This is the front body of an RJ45 panel jack. It guides the plug and closes the jack's front. Datum: front face centre; y back, z up, mm.

- Nose 14.5 × 16; panel hole 14.7 × 19.3, sheet 1.5, front at y 8.45. The lower edge rests at z −8; a separate latch holds the upper. Plug push 20 N.
- IEC 60603-7 plug, centred at z −0.75, latch down.
- Eight 0.45 wires at 1.02 pitch enter from behind. Their bends reach y 1.38, between z 2.7 and 6.1, and must stay apart.
- Contact holder: 12.1 wide, z −3.5 to 6.85, front at y 11.2, with a comb to y 10.1; rails 1.1 thick at x ±5.3 reach y 5.5, z 3.8 to 6.85.
- Rear block: barbs to x ±7.6, y 12.8 to 14.0, z ±2.35.
- Hinge pins, diameter 2.2, x ±4.95 to ±7.4, at y 14.9, z ±8.2, need closing in from the front. Stays on the lower cover, x ±4.95 to ±6.0, swing into this body's lower rear edge as it opens, up to z −8.0 at y 13.7.
- Indoors, V-0; 1,000,000 a year.

ABS V0 is cheap and can take a single snap. It is injection moulded: the cavity forms the face and port, the core the back, and slides the side pads and hook. The side walls beside the holder's rails are about 1.1.

Seven ribs stand between the wire bends. At 0.37 thick they leave 0.65 for a 0.45 wire, 0.1 a side. They are only 0.9 deep so that they fill, and their noses are rounded to lead the wires in.

Below, a hook 1.4 high takes the panel's edge, with a stop 1.75 behind its catch for the 1.5 sheet. Each side pad has an eye, 1.3 × 4.9, for the block's barb. A slot ahead of it and an open wall behind let it lift the 0.33 needed.

Lips at the rear end at y 13.7, 0.1 ahead of the hinge pins, and reach z ±8.7, past the pins' centres, so the pins can't come out forward. The lower lip is notched up to z −7.8 for the stays, from x ±4.85 to ±6.1, and holds its pins outside the notches.

The model, in FreeCAD:

```python
"""Housing."""

import FreeCAD as App
import Part
from FreeCAD import Vector
from math import radians, tan

DRAFT = 0.5
LEAN = tan(radians(DRAFT))
WALL, EDGE_R = 1.05, 0.3
FIT = 0.1
PLAY = 0.2
FACE_W, FACE_H, HOUSING_L = 14.5, 16.0, 13.7
PANEL_FRONT, PANEL_BACK = 8.45, 10.2
RAMP_Y, RAMP_R, LIP_Z, LIP_L = 10.8, 6.0, 8.7, 0.5
LIP_NOTCH = 0.9  # the lower cover's stays swing into the lower lip
LABEL_W, LABEL_H, LABEL_Z, LABEL_DEPTH = 12.4, 3.1, 5.5, 0.2
PAD_X, PAD_H, PAD_END, PAD_R = 8.4, 11.8, 13.4, 0.6
TAB_H, TAB_KNEE, TAB_END, TAB_END_H = 6.4, 14.2, 15.3, 4.6
SLOT_Y, SLOT_L, SLOT_H = 10.7, 1.0, 6.8
SLOT_DEPTH, LEDGE_L = 0.4, 0.6  # behind a ledge the slot goes right through the pad, so that the eye can spring
EYE_Y, EYE_L, EYE_H = 12.8, 1.3, 4.9
HOOK_W, HOOK_Y, HOOK_H, HOOK_LAND = 9.7, 5.8, 1.4, 0.5  # fixed panel hook, and the stop behind it, which slopes for a tilted panel
ROOM_W, ROOM_H, ROOM_Y = 12.3, 13.8, 11.2  # seat of the contact holder
LOFT_Y, LOFT_Z, LOFT_GAP = 1.25, 3.7, 8.9  # room for the hairpins, between two ledges that guide the plug's top
RELIEF_H = 10.6  # the wall is open behind each pad, which can then spring
CORING_X, CORING_Z, CORING_W, CORING_H, CORING_Y = 5.2, -6.85, 1.8, 1.6, 4.0  # pockets under the plug's rails
PLUG_W, PLUG_H, PLUG_Z = 11.91, 6.83, -0.75
MOUTH, LEAD_IN = 0.12, 0.15  # the standard's sizes hold at the stop; the mouth is wider by the draft, and chamfered
NOTCH_W, NOTCH_Z = 6.3, -5.85
THROAT_W, SILL_Z, SILL_L = 4.06, -7.4, 0.8
THROAT_Z = -7.0
CATCH_Y, STOP_Y, STOP_Z = 1.8, 8.3, -3.1
BACK_Y, BACK_LOW, BACK_TOP = 10.2, -5.1, -2.0
WIRE_D = 0.45
PITCH = 1.02
WAYS = 8
DIVIDER_T, DIVIDER_L = PITCH - WIRE_D - PLAY, 0.9  # ribs of the housing that keep the hairpins apart and end flush with the plug's roof
LUG_X = 6.1
STAY_X = 4.95

X_AXIS, Z_AXIS = Vector(1, 0, 0), Vector(0, 0, 1)
TOL = 1e-4


def block(start, end, width, low, high):
    """Box between two y and two z, centred on x = 0."""
    return Part.makeBox(width, end - start, high - low, Vector(-width / 2, start, low))


def drafted(start, end, width, low, high, x=0):
    """Block centred on x, with its full size at y = start, that narrows by the draft toward y = end."""
    inset = abs(end - start) * LEAN
    wide = (x - width / 2, x + width / 2, low, high)
    narrow = (wide[0] + inset, wide[1] - inset, low + inset, high - inset)
    front, back = (wide, narrow) if start < end else (narrow, wide)
    return Part.makeWedge(
        front[0], min(start, end), front[2], back[2], back[0],
        front[1], max(start, end), front[3], back[3], back[1],
    )


def sideways(points, x, width):
    """Prism of a (y, z) outline that goes from x toward +x."""
    outline = Part.makePolygon([Vector(x, y, z) for y, z in points + points[:1]])
    return Part.Face(outline).extrude(Vector(width, 0, 0))


def edges_along(shape, axis, y=None):
    """Edges parallel to the axis, all of them or those at y."""
    return [
        e for e in shape.Edges
        if not e.Degenerated
        and e.tangentAt(e.FirstParameter).cross(axis).Length < TOL
        and (y is None or abs(e.CenterOfMass.y - y) < TOL)
    ]


def plug_room():
    """The RJ45 opening: body, stops, latch notch, and the throat between the two catches."""
    half_h = (PLUG_H + MOUTH) / 2
    body = drafted(0, BACK_Y, PLUG_W + MOUTH, PLUG_Z - half_h, PLUG_Z + half_h)
    stops = block(STOP_Y, BACK_Y, FACE_W, STOP_Z - PLUG_H, STOP_Z)
    notch = drafted(0, BACK_Y, NOTCH_W + MOUTH, NOTCH_Z, PLUG_Z)
    throat = sideways(
        [(0, SILL_Z), (SILL_L, THROAT_Z), (CATCH_Y, THROAT_Z), (CATCH_Y, PLUG_Z), (0, PLUG_Z)],
        -THROAT_W / 2,
        THROAT_W,
    )
    return body.cut(stops).multiFuse([notch, throat]).removeSplitter()


def rear_room():
    """All that is hollowed from the housing's back."""
    roof = PLUG_Z + PLUG_H / 2
    # the dividers' round noses lead the hairpins in as the housing goes on
    divider = drafted(LOFT_Y, LOFT_Y + DIVIDER_L, DIVIDER_T, 0, ROOM_H / 2)
    divider = divider.makeFillet(LEAD_IN, edges_along(divider, Z_AXIS, LOFT_Y + DIVIDER_L))
    dividers = [divider.translated(Vector((i - (WAYS - 2) / 2) * PITCH, 0, 0)) for i in range(WAYS - 1)]

    room = block(ROOM_Y, HOUSING_L, ROOM_W, -ROOM_H / 2, ROOM_H / 2)
    spread = (TAB_END - ROOM_Y) * LEAN
    hollows = [
        drafted(TAB_END, ROOM_Y, FACE_W + 2 * spread, -RELIEF_H / 2 - spread, RELIEF_H / 2 + spread)
    ]
    # openings over and under the back wall
    for low, high, width in ((BACK_TOP, roof, ROOM_W), (NOTCH_Z, BACK_LOW, NOTCH_W + PLAY)):
        hollows.append(block(BACK_Y, ROOM_Y, width, low, high))
    for low, high, width in ((LOFT_Z, ROOM_H / 2, ROOM_W), (roof - PLAY, LOFT_Z + WALL, LOFT_GAP)):
        hollows.append(drafted(ROOM_Y, LOFT_Y, width, low, high))
    for x in (-CORING_X, CORING_X):
        hollows.append(drafted(ROOM_Y, CORING_Y, CORING_W, CORING_Z, CORING_Z + CORING_H, x))
    # the channel behind the catches
    spread = (HOUSING_L - CATCH_Y) * LEAN
    hollows.append(
        drafted(HOUSING_L, CATCH_Y, NOTCH_W + 2 * spread, THROAT_Z - spread, NOTCH_Z + MOUTH + spread)
    )
    return room.multiFuse(hollows).cut(dividers).removeSplitter()


top, lip_y = FACE_H / 2, HOUSING_L - LIP_L

# the pad stops the panel, and its eye snaps over a barb of the block
half = [(PANEL_BACK, PAD_H / 2), (PAD_END, PAD_H / 2), (PAD_END, TAB_H / 2), (TAB_KNEE, TAB_H / 2), (TAB_END, TAB_END_H / 2)]
pad = sideways(half + [(y, -z) for y, z in reversed(half)], FACE_W / 2, PAD_X - FACE_W / 2)
corners = edges_along(pad, X_AXIS, PANEL_BACK)
corners += [e for e in edges_along(pad, X_AXIS, PAD_END) if abs(e.CenterOfMass.z) < TAB_H / 2 + FIT]
pad = pad.makeFillet(PAD_R, corners)
front_edge = max(edges_along(pad, Z_AXIS, PANEL_BACK), key=lambda e: e.CenterOfMass.x)
pad = pad.makeFillet(EDGE_R, [front_edge])
for y, length, height in ((SLOT_Y, SLOT_L, SLOT_H), (EYE_Y, EYE_L, EYE_H)):
    slot = Part.makeBox(PAD_X, length, height, Vector(0, y, -height / 2))
    pad = pad.cut(slot.makeFillet(EDGE_R, edges_along(slot, X_AXIS)))
ledge = Part.makeBox(
    PAD_X - FACE_W / 2 - SLOT_DEPTH, LEDGE_L, SLOT_H, Vector(FACE_W / 2, SLOT_Y, -SLOT_H / 2)
)
pad = pad.fuse(ledge).removeSplitter()

housing = sideways(
    [
        (0, -top), (RAMP_Y, -top), (lip_y, -LIP_Z), (HOUSING_L, -LIP_Z), (HOUSING_L, LIP_Z), (lip_y, LIP_Z),
        (RAMP_Y, top + RAMP_Y * LEAN), (0, top),
    ],
    -FACE_W / 2,
    FACE_W,
)
housing = housing.makeFillet(WALL, edges_along(housing, X_AXIS, lip_y))
housing = housing.makeFillet(RAMP_R, edges_along(housing, X_AXIS, RAMP_Y))
# edges of the sides and of the front, but not those at the back
rims = [
    e for e in housing.Edges
    if (abs(abs(e.CenterOfMass.x) - FACE_W / 2) < TOL or e.CenterOfMass.y < TOL)
    and e.CenterOfMass.y < HOUSING_L - TOL
]
housing = housing.makeFillet(EDGE_R, rims)
back_edge = max(edges_along(housing, X_AXIS, HOUSING_L), key=lambda e: e.CenterOfMass.z)
housing = housing.makeChamfer(EDGE_R - 0.002, [back_edge])  # runs all round the back, so it stays just under the corners' radius
for x in (STAY_X - FIT, -LUG_X):
    housing = housing.cut(
        sideways(
            [(HOUSING_L, LIP_NOTCH - LIP_Z), (HOUSING_L, -LIP_Z), (HOUSING_L - 2 * LIP_NOTCH, -LIP_Z)],
            x,
            LUG_X - STAY_X + FIT,
        )
    )
hooks = [
    sideways(points, -HOOK_W / 2, HOOK_W)
    for points in (
        [(HOOK_Y, -top), (PANEL_FRONT - HOOK_LAND, -top - HOOK_H), (PANEL_FRONT, -top - HOOK_H), (PANEL_FRONT, -top)],
        [(PANEL_BACK, -top), (PANEL_BACK + HOOK_LAND, -top - HOOK_H), (PANEL_BACK + HOOK_H, -top - HOOK_H), (PANEL_BACK + HOOK_H, -top)],
    )
]
housing = housing.multiFuse(hooks).cut(plug_room()).removeSplitter()
front = min(housing.Faces, key=lambda f: f.CenterOfMass.y)
mouth = min(front.Wires, key=lambda w: w.BoundBox.DiagonalLength)
housing = housing.makeChamfer(LEAD_IN, mouth.Edges)
housing = housing.multiFuse([pad, pad.mirror(Vector(0, 0, 0), X_AXIS)]).removeSplitter().cut(rear_room())
label = block(0, LABEL_DEPTH, LABEL_W, LABEL_Z - LABEL_H / 2, LABEL_Z + LABEL_H / 2)

result = housing.cut(label).removeSplitter()
Part.show(result)
```
